This is the turning outer half of the drone's direct-drive motor. It carries the magnets, drives the propeller and lets cooling air out. Heights are from the motor's foot plane, all on its axis.

- Magnet ring: 111.9 mm outside, from 19 to 52 mm.
- Windings: up to 56.5 mm high, within radius 49 mm.
- Shaft: 15.55 mm across from 56.5 to 71 mm, 15 mm below that. A bearing shim, 21 mm outside, ends at 54 mm and must bear on your part.
- Propeller bar: sits at 71 mm, with four M5 screws at ±15 by ±8.5 mm.
- Fan lid: sits at 64 mm outside radius 25.4 mm, with three M3 screws on radius 46 mm.
- Fan ring: 59 mm inner radius at 45 to 47 mm. Air must leave outward above it.

Torque is 10 N m lasting and 15 N m peak, lift about 215 N either way, speed 2,500 rpm. Build 16,000 a year.

Magnets and shaft must run true to each other, and air needs large openings between them. A casting gives the openings for nothing, so I die-cast the bell in A380 and turn the magnet seat and shaft bore in one chucking.

- **Magnet seat:** 112 mm bore with a shoulder at 52 mm, in a wall 2 to 2.6 mm thick. The magnets push outward onto the wall, not onto the adhesive.
- **Spokes:** six, 5 mm deep and about 7 mm wide. Their underside at 59 mm clears the windings by 2.5 mm. The windows between them also cut the wall above 54 mm, so air leaves sideways over the fan ring. Three spokes take the lid's screws.
- **Hub:** the 15.53 mm bore is 0.02 mm under the shaft, for a press fit. A nose lengthens it to 17 mm and bears on the shim. The nose's thin wall sets the fit: 0.05 mm would stretch it to about 190 MPa, and A380 yields at about 160 MPa. The 0.02 mm gives about 80 MPa in the wall and 24 MPa on the shaft, which at a friction of 0.1 over 14.5 mm still holds 24 x π x 15.53 x 14.5 x 0.1 = 1,700 N against 215 N of lift.
- **Drive:** the M5 threads are 7 mm deep. At peak each passes 15 / 0.0172 / 4 = 218 N.

The part in CadQuery (millimetres):

```python
"""Motor bell."""

import math
import cadquery as cq


def grid(x, y, x0=0):
    """The four corners of a pattern about (x0, 0)."""
    return [(x0 + i * x, k * y) for i in (-1, 1) for k in (-1, 1)]


def polar(r, angle):
    return (r * math.cos(math.radians(angle)), r * math.sin(math.radians(angle)))


STATOR_H = 33
STATOR_Z = 19
MAGNET_D = 112
SPOKE_Z = 64
HUB_Z = 71
HUB_R = 25
NOSE_Z = 54
SPOKES = 6
BELL_BORE = 15.53  # 0.02 under the shaft; at 0.05 the nose's thin wall would yield
COVER_SCREWS, HUB_SCREWS = [polar(46, a) for a in (0, 120, 240)], grid(15, 8.5)


def window_outline(z, lean=0):
    """An air window's outline at z, its sides moved in by lean."""
    slope = (32 - 11.8) / (62 - 27)
    x0, x1 = 27 + lean, 62
    y0, y1 = (11.8 + slope * (x - 27) - lean * math.hypot(1, slope) for x in (x0, x1))
    wire = cq.Wire.makePolygon(
        [cq.Vector(x1, y1, z), cq.Vector(x0, y0, z), cq.Vector(x0, -y0, z), cq.Vector(x1, -y1, z)],
        close=True,
    )
    return wire.fillet2D(3 - lean, [v for v in wire.Vertices() if v.Center().x < 40])


r, bore = MAGNET_D / 2, BELL_BORE / 2
stator_top = STATOR_Z + STATOR_H
nose = [(bore, NOSE_Z + 0.5), (bore + 0.5, NOSE_Z), (10.4, NOSE_Z), (11.4, SPOKE_Z)]
underside = [(21, SPOKE_Z), (22, 59), (52, 59), (53.5, stator_top)]
seat = [(r, stator_top), (r, STATOR_Z + 0.4), (r + 0.4, STATOR_Z), (r + 2.6, STATOR_Z)]
top = [(r + 2, SPOKE_Z), (HUB_R + 0.3, SPOKE_Z), (HUB_R, HUB_Z)]
hub = [(bore, HUB_Z)]

bell = (
    cq.Workplane("XZ")
    .polyline(nose + underside + seat + top + hub)
    .close()
    .revolve(360, (0, 0, 0), (0, 1, 0))
)

# air windows between the spokes
lean = (SPOKE_Z + 1 - NOSE_Z) * math.tan(math.radians(3))
window = cq.Workplane(
    obj=cq.Solid.makeLoft([window_outline(SPOKE_Z + 1), window_outline(NOSE_Z, lean)], True)
)
for k in range(SPOKES):
    bell = bell.cut(window.rotate((0, 0, 0), (0, 0, 1), (k + 0.5) * 360 / SPOKES))

# tapped holes for the hub and cover screws
result = (
    bell.copyWorkplane(cq.Workplane("XY", origin=(0, 0, HUB_Z)))
    .pushPoints(HUB_SCREWS)
    .hole(5, HUB_Z - SPOKE_Z)
    .copyWorkplane(cq.Workplane("XY", origin=(0, 0, SPOKE_Z)))
    .pushPoints(COVER_SCREWS)
    .hole(3, 5)
)
```
